Two neighbouring links of a clinker drag chain hinge on this piece. It stays in one link and the other turns on it. All positions run along its axis from the chain's centreline.

- Holding link: 32 mm holes through bosses from 138 to 180 mm on each side, chamfered 0.75 mm at the outer faces.
- Outside each boss: an upright slot 36 mm wide, open above and below, with 1.5 mm corner radii. Its guards end at 203 mm; nothing may pass them.
- Turning link: a 33 mm bore, 270 mm long, relieved to 38 mm over its middle 140 mm, with 3 mm of side play each way.
- Load: 78 kN at 102.5 mm on each side, square to the axis.
- Retention: one end takes a soft keeper in a 10 mm upright cross hole; the keeper's head, outside the hole, is 10.2 mm wide along the axis. Total end float 1 to 3 mm; less than 3 degrees of turn each way.
- Dry grit, up to 250 °C; fitted and drawn with hand tools.
- Quantity: 6,000 a year, at low cost.

Bending sets the diameter. If the bosses support the pin only at their inner edges and the side play is all at one end, a 31.75 mm shank sees about 935 MPa. A 28 mm one would see 1,360 MPa. 42CrMo4 hardened through to 45 HRC yields at about 1,200 MPa, so I use 31.75 mm bright bar.

The head is hot upset from the bar. Turning the pin from 45 mm bar would take nearly twice the steel. The head is 45 mm across and 15 mm thick, with flats milled 35 mm apart; in the 36 mm slot they stop it after about 2 degrees. The 0.6 mm neck radius clears the hole's chamfer, and the flats have 0.75 mm chamfers towards the slot's rounded corners.

The cross hole lies parallel to the flats, so it stands upright, 367.1 mm under the head. That gives 2 mm of float. The shank is 382 mm long, which leaves 9.9 mm of steel beyond the hole and keeps the tail inside the guard. Its end is chamfered 2 mm for entry.

CAD program (OpenSCAD, mm):

```openscad
// Pin: origin under the head, shank toward -z. The chain's centreline is at z = -181, with the end float shared equally.

$fn = 96;

GAP = 276;
BOSS = 42;
PIN_D = 31.75;
PIN_L = 382;
HEAD_D = 45;
HEAD_H = 15;
HEAD_R = 1;
HEAD_FLATS = 35;  // they lock the pin in the slot
FLAT_CHAMFER = 0.75;  // clears the slot's corners
TAIL_CHAMFER = 2;
NECK_R = 0.6;
CROSS_HOLE_D = 10;
END_FLOAT = 2;  // in total; the tolerances of pin and link must not use it up
TEE_W = 10.2;
SEAT = GAP / 2 + BOSS;
CROSS_HOLE_AT = 2 * SEAT + END_FLOAT + TEE_W / 2;

shank = PIN_D / 2;
head = HEAD_D / 2;
eps = 1;

function arc(centre, r, from, to, steps = 12) =
    [for (i = [0 : steps])
        let (a = from + (to - from) * i / steps)
        centre + r * [cos(a), sin(a)]];

module section() {
    polygon(concat(
        [[0, -PIN_L], [shank - TAIL_CHAMFER, -PIN_L], [shank, -PIN_L + TAIL_CHAMFER]],
        arc([shank + NECK_R, -NECK_R], NECK_R, 180, 90),
        [[head, 0]],
        arc([head - HEAD_R, HEAD_H - HEAD_R], HEAD_R, 0, 90),
        [[0, HEAD_H]]
    ));
}

// Side view of the head's flats and their lower chamfers; the shank passes inside.
module flats() {
    y = HEAD_FLATS / 2;
    rotate([90, 0, 90])
        linear_extrude(2 * HEAD_D, center = true)
            polygon([
                [-y + FLAT_CHAMFER, -PIN_L - eps],
                [y - FLAT_CHAMFER, -PIN_L - eps],
                [y - FLAT_CHAMFER, 0],
                [y, FLAT_CHAMFER],
                [y, HEAD_H + eps],
                [-y, HEAD_H + eps],
                [-y, FLAT_CHAMFER],
                [-y + FLAT_CHAMFER, 0]
            ]);
}

module pin() {
    difference() {
        intersection() {
            rotate_extrude() section();
            flats();
        }
        translate([0, 0, -CROSS_HOLE_AT])
            rotate([0, 90, 0])
                cylinder(d = CROSS_HOLE_D, h = PIN_D + 2 * eps, center = true);
    }
}

pin();
```
